A 200 W servo drives a robot's wrist through a toothed belt, and needs a mount by which the belt can be tightened. Dimensions start at the servo's shaft axis and the floor of a recess in the forearm's side. The recess is 102 × 69 mm and 4 mm deep, with M4 threads at ±41 mm along the belt and ±24 mm across it. Under the belt nothing may stand above it, as the pulley turns 2 mm higher. The servo hangs inward through a window; it is 60 mm square and weighs 1.4 kg, with a 50 mm pilot and four M4 screws on a 70 mm circle that come from its own side. At its rated 0.64 N m it pulls the belt with 45 N. Yearly quantity: 500.

Only 4 mm of depth is free, and the servo's screws must find their thread in it. That is one diameter of M4, so the plate is steel, DC01, zinc plated. It is a flat piece, laser cut and then tapped in a jig.

The outline is 96 × 68 mm, 6 mm shorter than the recess, so the plate can slide along the belt. Four slots, 7.5 × 4.5 mm, give the M4 screws 3 mm of travel. The belt is tensioned by pulling the servo back and tightening them.

The central hole is 50.4 mm. It clears the servo's pilot without a close fit, since the belt allows for small errors of position. Four M4 threads on the 70 mm circle hold the servo.

The part in FreeCAD (millimetres):

```python
"""Bend motor plate."""

import math

import FreeCAD as App
import Part
from FreeCAD import Vector


def polar(r, a):
    return r * math.cos(math.radians(a)), r * math.sin(math.radians(a))


def ring(pcd, count, first=0):
    return [polar(pcd / 2, first + 360 * k / count) for k in range(count)]


def grid(w, h):
    return [(w / 2, h / 2), (-w / 2, h / 2), (-w / 2, -h / 2), (w / 2, -h / 2)]


def oblong(w, h, r, thickness):
    """A block with rounded upright edges, centred on the origin."""
    block = Part.makeBox(w, h, thickness, Vector(-w / 2, -h / 2, 0))
    upright = [e for e in block.Edges if abs(e.CenterOfMass.z - thickness / 2) < 1e-6]
    return block.makeFillet(r, upright)


def slot(w, d, thickness, x, y):
    """A slot along X with round ends, w long overall and d wide."""
    r = d / 2
    u = w / 2 - r
    outline = Part.Wire([
        Part.LineSegment(Vector(x - u, y - r, 0), Vector(x + u, y - r, 0)).toShape(),
        Part.Arc(Vector(x + u, y - r, 0), Vector(x + u + r, y, 0), Vector(x + u, y + r, 0)).toShape(),
        Part.LineSegment(Vector(x + u, y + r, 0), Vector(x - u, y + r, 0)).toShape(),
        Part.Arc(Vector(x - u, y + r, 0), Vector(x - u - r, y, 0), Vector(x - u, y - r, 0)).toShape(),
    ])
    return Part.Face(outline).extrude(Vector(0, 0, thickness))


CLEAR = {4: 4.5}
SERVO_200 = dict(pilot=50, pcd=70, screw=4)
FOREARM_FACE = 54
PLATE_Y = 50
BEND_PLATE = ((96, 68), grid(82, 48))


def servo_plate(servo, size, screws):
    """Outline, pilot hole, tapped holes and the slots by which the belt is tightened."""
    thickness = FOREARM_FACE - PLATE_Y
    piece = oblong(*size, 4, thickness)
    holes = [Part.makeCylinder((servo["pilot"] + 0.4) / 2, thickness)]
    taps = [Part.makeCylinder(servo["screw"] / 2, thickness, Vector(x, y, 0)) for x, y in ring(servo["pcd"], 4, 45)]
    slots = [slot(CLEAR[4] + 3, CLEAR[4], thickness, x, y) for x, y in screws]
    return piece.cut(holes + taps + slots)


result = servo_plate(SERVO_200, *BEND_PLATE)
Part.show(result)
```
